Six slow pivots in the reach gear of a forklift turn on hardened pins of 29.95 mm diameter, and each needs a greased plain bearing; that is 240 a year. The bearing sits in a 36 mm bore through a painted 25 mm plate, which may measure up to 1.4 mm over its nominal thickness. Measured from the plate's nominal faces, a fixed lug, or at four pivots a 35 mm shim ring on it, stands 3 mm away on one side, and on the other the pin's head is 1.8 mm away or a second lug 3 mm. The worst pivot carries 29 kN and swings through 62°; grease comes through the pin.

High load at slow swing suits phosphor bronze. The bush bears on about 28 mm of pin, so 29 kN gives 29,000 / (30 x 28) = 35 MPa.

A 2.5 mm flange, 46 mm across, keeps the painted plate off the lug and leaves 0.5 mm there. The body is 26.5 mm long, more than the thickest plate. Bronze therefore always stands proud on the far side, and the plate's thickness doesn't set the end play. This is 0.8 mm in all at the tightest pivot, under a pin's head, and 2 mm between two lugs, where it also varies with their welding.

The outside is 0.08 mm over the seat for the press fit. This closes the bore by about 0.06 mm, so it is turned to 30.06 mm and ends near 30.00, with 0.05 mm of running clearance and no reaming after assembly. Hollow bar saves most of the boring at 240 a year.

The part in CadQuery (millimetres):

```python
"""Pivot bush."""

import cadquery as cq

BUSH_PRESS = 0.08
ARM_T = 25
PIN_D = 30
BUSH_OD = 36
BUSH_FLANGE = 2.5
BUSH_L = ARM_T + 1.5  # longer than the thickest plate of EN 10029 class A with its coat, so that the plate's thickness doesn't set the end play

bore_d = PIN_D
outside = BUSH_OD

inner, outer, top = (bore_d + 0.75 * BUSH_PRESS) / 2, (outside + BUSH_PRESS) / 2, BUSH_L

result = (
    cq.Workplane("XZ")
    .polyline([
        (inner + 0.5, -BUSH_FLANGE),
        (outside / 2 + 5, -BUSH_FLANGE),
        (outside / 2 + 5, 0),
        (outer, 0),
        (outer, top - 0.8),
        (outer - 0.8, top),
        (inner + 0.5, top),
        (inner, top - 0.5),
        (inner, 0.5 - BUSH_FLANGE),
    ])
    .close()
    .revolve(360, (0, 0, 0), (0, 1, 0))
)
```
